This piece closes the left side of a cabinet's upper bay. The front of the bay holds switchgear, and glue tanks stand behind a partition.

- The frame opening, from its lower front corner, has corners at (0, 0), (660, 0), (660, 620), (197, 620) and (0, 385) mm. The frame is of welded steel tube, and the piece sits 3 mm inside its outer face.
- The partition meets it 232 mm from the front edge and must be sealed to it.
- The switchgear's mounting plate stands 202 mm from the front edge.
- An 80 mm fan in the opposite wall, centred at (100, 250), needs an air path through this side. Its free annulus is about 3,700 mm².
- Fingers must not reach live parts, and hands may brush the outside.
- 120 a year.

The opening fixes the outline, which leaves thickness and air path to choose. Nothing loads the panel but its own weight and a leaning hand, and it is held along its edges. So 1.5 mm DC01, laser-cut and left flat, is enough, and it welds well to frame tube.

An outline equal to the opening would leave no gap, and a frame that welding has pulled in slightly wouldn't take the sheet. So every edge comes in by 1 mm, to 658 x 618 mm overall, while the vents are placed from the opening's corner. Welds and seam sealer close the gap.

Air should cross the switchgear, so the vents face the fan at (100, 250). They span 50 to 150 mm from the opening's front edge, ahead of both the mounting plate and the partition, and no tank vapour is drawn in.

Seven slots of 100 x 5 mm give about 3,460 mm², close to the fan's own opening. At 5 mm wide they stop a finger. A 10 mm pitch leaves 5 mm bars between them. The outer slot edges are broken after cutting, because hands touch them and paint thins on a sharp edge.

The model, in CadQuery:

```python
"""Left upper panel."""

import math
import cadquery as cq


def tan(a):
    return math.tan(math.radians(a))


MID_Z = 580
KNEE_Z = 1000
TOP_Z = 1260
SLOPE = 40
DEPTH = 740
TUBE = 40
HALF = TUBE / 2
SIDE_SPAN = DEPTH - 2 * TUBE
KNEE_MITRE = SLOPE / 2
SHELF_Z = MID_Z + HALF
PANEL_T = 1.5
EDGE_GAP = 1  # all round, so that the sheet enters the welded frame
VENT_PITCH = 10
FAN_AT = (100, 250)  # side panels count from their opening's lower front corner


def vent_slots(at, count, length):
    return (
        cq.Workplane("XY", origin=(*at, 0))
        .rarray(1, VENT_PITCH, 1, count)
        .slot2D(length, 5)
        .extrude(PANEL_T)
    )


knee, top = KNEE_Z - TUBE * tan(KNEE_MITRE) - SHELF_Z, TOP_Z - TUBE - SHELF_Z
panel = (
    cq.Workplane("XY")
    .polyline([(0, 0), (SIDE_SPAN, 0), (SIDE_SPAN, top), ((top - knee) * tan(SLOPE), top), (0, knee)])
    .close()
    .offset2D(-EDGE_GAP)
    .extrude(PANEL_T)
    .cut(vent_slots(FAN_AT, 7, 100))
)

result = panel
```
